Design the plate between the two tiers of a robot arm's base. Positions are from the turning axis, x right, y rear.

- Below: eight M3 posts at 74 mm radius, from 22.5°, every 45°.
- Above: six M3 posts at 64 mm radius, from 30°, every 60°. They carry the arm.
- The turning motor's 3 mm mount lies on top, held by M3 screws on a 53 mm square. Under the mount, screw heads and washers hang 3 mm down, within x ±18 and y 11 to 39; the motor's cover reaches down between them, from y −12.
- Three cables with plugs 11.8 × 9 mm, and one thin lead, come up near (−49, 11). The three cables, 3.3 mm each, are tied side by side at (−24, 51.5), running along x.
- Loads: 6.0 N m of tilt, 2.5 N m of twist.
- 200 a year, for dry rooms.

The tilt loads the worst upper post with 6.0 / (3 × 0.064) = 31 N. The post at the rear stands midway between two lower posts 57 mm apart, so the plate bends there with 31 × 57 / 4 = 440 N mm. Behind the window, 29 mm of 5 mm sheet remains beside the post's hole. That gives 440 / 120 = 3.7 MPa, so ABS is strong enough. A router cuts every feature with one 3 mm cutter, as the narrowest holes and slots are 3.6 mm wide. Don't cut this plate with a laser: ABS melts at the edges and gives off hydrogen cyanide.

The octagon measures 79 mm to its corners, which leaves 2.8 mm of plate outside the lower posts' holes.

A window of 38 × 55 mm, set 13 mm to the rear, lets the motor's cover, screws and washers sink into the plate's thickness. The cable slot is 18 × 26 mm, so the plugs go through on finished cables. Two small slots, 13.7 mm apart, take the tie round the three cables.

CAD program (CadQuery, mm):

```python
"""Middle plate."""

import math
import cadquery as cq

THICK = 5
WIDE = 3.6  # M3 clearance in thick plastic
MIDDLE_RADIUS = 79
CORNER = 2
TIE_SLOT = (6, 3.6)
BASE_TIE_AT = (-24, 51.5)
FEED = 3.3
LOWER_CIRCLE = 74
OUTER_CIRCLE = 64
LEAD_SLOT, LEAD_SLOT_AT = (18, 26), (-49, 11)  # cable way between the tiers
MOUNT_SQUARE = 53
WINDOW, WINDOW_SHIFT = (38, 55), 13  # room under the yaw servo
TIES = {  # the width and thickness of what each tie goes round, and the height of the leads on it
    "Base tie": (3 * FEED + 0.2, THICK, FEED)}


def ring(radius, count, start=0):
    return [(radius * math.cos(a), radius * math.sin(a)) for a in (math.radians(start + 360 * k / count) for k in range(count))]


def corners(x, y):
    return [(i * x / 2, j * y / 2) for i in (-1, 1) for j in (-1, 1)]


def tie_slots(name, place):
    """For a tie round a lead that runs along x."""
    x, y = place
    pitch = TIES[name][0] + TIE_SLOT[1]
    return (
        cq.Workplane("XY")
        .pushPoints([(x, y - pitch / 2), (x, y + pitch / 2)])
        .slot2D(*TIE_SLOT)
        .extrude(THICK)
    )


def octagon(radius):
    return cq.Workplane("XY").polyline(ring(radius, 8, 22.5)).close().extrude(THICK).edges("|Z").fillet(CORNER)


def window(size, place, radius):
    return cq.Workplane("XY").center(*place).rect(*size).extrude(THICK).edges("|Z").fillet(radius)


LOWER_AT, UPPER_AT = ring(LOWER_CIRCLE, 8, 22.5), ring(OUTER_CIRCLE, 6, 30)
MOUNT_AT = corners(MOUNT_SQUARE, MOUNT_SQUARE)

plate = (
    octagon(MIDDLE_RADIUS)
    .pushPoints(LOWER_AT + UPPER_AT + MOUNT_AT)
    .circle(WIDE / 2)
    .cutThruAll()
    .cut(window(WINDOW, (0, WINDOW_SHIFT), CORNER))
    .cut(window(LEAD_SLOT, LEAD_SLOT_AT, 2 * CORNER))
    .cut(tie_slots("Base tie", BASE_TIE_AT))
)

result = plate
```
